In a pool robot, an axial impeller draws water through a filter and drives it out at the stern: at least 12 m³/h at 2,800 rpm from a motor that gives 0.25 N m. It turns in a shroud of 66 mm bore, with fixed vanes 21 mm beyond the shoulder on which it seats; the 8 mm shaft is flattened to 7 mm for 16.15 mm from that shoulder, then carries a washer and an M5 nut, and turns clockwise seen from the outlet. Sand and hair pass the filter now and then, the water is chlorinated, and 30,000 are needed a year.

I take 64 mm across, which leaves 1 mm at the tips for grit. With a pitch of 48 mm the water would advance 2.24 m/s without slip, or 24 m³/h through the open ring. That is twice the need and leaves room for slip and the filter's resistance; the real flow has to be tested.

Three blades of 100 degrees each don't overlap, so two mould halves close between them without slides. The parting follows the middle of each blade. Measured along the axis, edges are 1 mm thick, and the back arches toward the inlet to 3.2 mm at the root and 2 mm at the tip. The root stands at about 45 degrees, so square to its face it is about 0.7 mm thick at the edges and 2.2 mm in the middle.

At the rated torque the thrust is at most 0.25 x 2π / 0.048 = 33 N. A third of it, about 15 mm out, bends each root to about 18 MPa, which glass-filled PP bears.

The hub is 16 mm long, 0.15 mm less than the flattened length, so the nut tightens on the shaft and not on plastic. The flat drives it.

CAD program (build123d, mm):

```python
"""Impeller."""

import math
from build123d import *

DRAFT = 0.8
PRESS = 0.09  # interference of a pressed hub; the impeller's hole has play instead
SHAFT_D = 8
SHAFT_FLAT = 3
HUB_LAND = 6
IMPELLER_D = 64
IMPELLER_L = 16
IMPELLER_PITCH = 48
IMPELLER_EDGE, IMPELLER_ARCH = 1, (2.2, 1)  # along the axis: a blade's thickness at both edges, and the rise of its back at root and tip


def spot(axis, u, v, h):
    """The point (u, v) of a sketch that lies across the axis at h."""
    return Vector({"x": (h, u, v), "y": (u, h, v), "z": (u, v, h)}[axis])


def rounded(corners, radii):
    """A closed outline through the corners, each rounded by its radius."""
    ends, arcs = [], []
    for a, b, c, r in zip(corners[-1:] + corners[:-1], corners, corners[1:] + corners[:1], radii):
        u, v = (a - b).normalized(), (c - b).normalized()
        half = math.radians(u.get_angle(v)) / 2
        reach = r / math.tan(half) if r else 0
        ends.append((b + u * reach, b + v * reach))
        arcs.append([Edge.make_three_point_arc(ends[-1][0], b + (u + v).normalized() * (r / math.sin(half) - r), ends[-1][1])] if r else [])
    return Wire([e for arc, a, b in zip(arcs, ends, ends[1:] + ends[:1]) for e in (*arc, Edge.make_line(a[1], b[0]))])


def box(x0, x1, y0, y1, z0, z1):
    return Solid.make_box(abs(x1 - x0), abs(y1 - y0), abs(z1 - z0), Plane((min(x0, x1), min(y0, y1), min(z0, z1))))


def peg(axis, u, v, start, end, d, draft=0):
    """A round boss, pin or hole, d across at start, that widens toward end by draft."""
    plane, length = Plane(spot(axis, u, v, start), z_dir=spot(axis, 0, 0, end - start)), abs(end - start)
    if not draft:
        return Solid.make_cylinder(d / 2, length, plane)
    return Solid.make_cone(d / 2, d / 2 + length * math.tan(math.radians(draft)), length, plane)


def flatted(start, end, play=0.0, flats=1):
    """A shaft's section along Z: a D with its flat toward +X, or with four flats a square."""
    return peg("z", 0, 0, start, end, SHAFT_D + play) - flat_cuts(start - 1, end + 1, flats, play)


def flat_cuts(start, end, flats, play=0.0):
    return [box(SHAFT_FLAT + play / 2, 9, -9, 9, start, end).rotate(Axis.Z, 90 * k) for k in range(flats)]


def hub_hole(start, mouth, play=-PRESS, flats=4):
    """The hole for a shaft's square or D: a parallel land, then the least draft, and a lead-in at its mouth."""
    way = math.copysign(1, mouth - start)
    opened = play + 2 * (abs(mouth - start) - HUB_LAND - 1) * math.tan(math.radians(0.55))
    rows = ((start, play), (start + way * HUB_LAND, play), (mouth - way, opened), (mouth, 0.9))
    return Solid.make_loft([flatted(z, z + 1, more, flats).faces().sort_by(Axis.Z)[0].outer_wire() for z, more in rows], ruled=True)


def polar(r, angle, z=0):
    return Vector(r * math.cos(math.radians(angle)), r * math.sin(math.radians(angle)), z)


def blade_height(angle):
    return 2 + IMPELLER_PITCH * angle / 360


def helical(r0, r1, low, high, first, last, arch=(0, 0)):
    """A strip of the blade's helix between two angles, from low to high about its middle; its underside bellies out by arch at r0 and r1."""
    def section(share):
        angle = first + (last - first) * share
        root, tip = (low - 4 * share * (1 - share) * rise for rise in arch)
        return rounded([polar(r, angle, blade_height(angle) + h) for r, h in ((r0, root), (r1, tip), (r1, high), (r0, high))], [0] * 4)
    return Solid.make_loft([section(k / 8) for k in range(9)])


# Three helical blades, with thin edges and an arched back toward the inlet, on the pump motor's flat
with BuildPart() as impeller:
    add(peg("z", 0, 0, 0, IMPELLER_L, 15, -DRAFT))
    with PolarLocations(0, 3):
        add(helical(6.5, IMPELLER_D / 2, -IMPELLER_EDGE / 2, IMPELLER_EDGE / 2, 0, 100, IMPELLER_ARCH))
        # Under each blade the hub's draft runs the other way
        add(helical(6.5, 9, -20, 0, 0.5, 99.5) & peg("z", 0, 0, 0, IMPELLER_L, 15.1, DRAFT))
    add(hub_hole(IMPELLER_L, -0.5, 0.1, 1), mode=Mode.SUBTRACT)

result = impeller.part
```
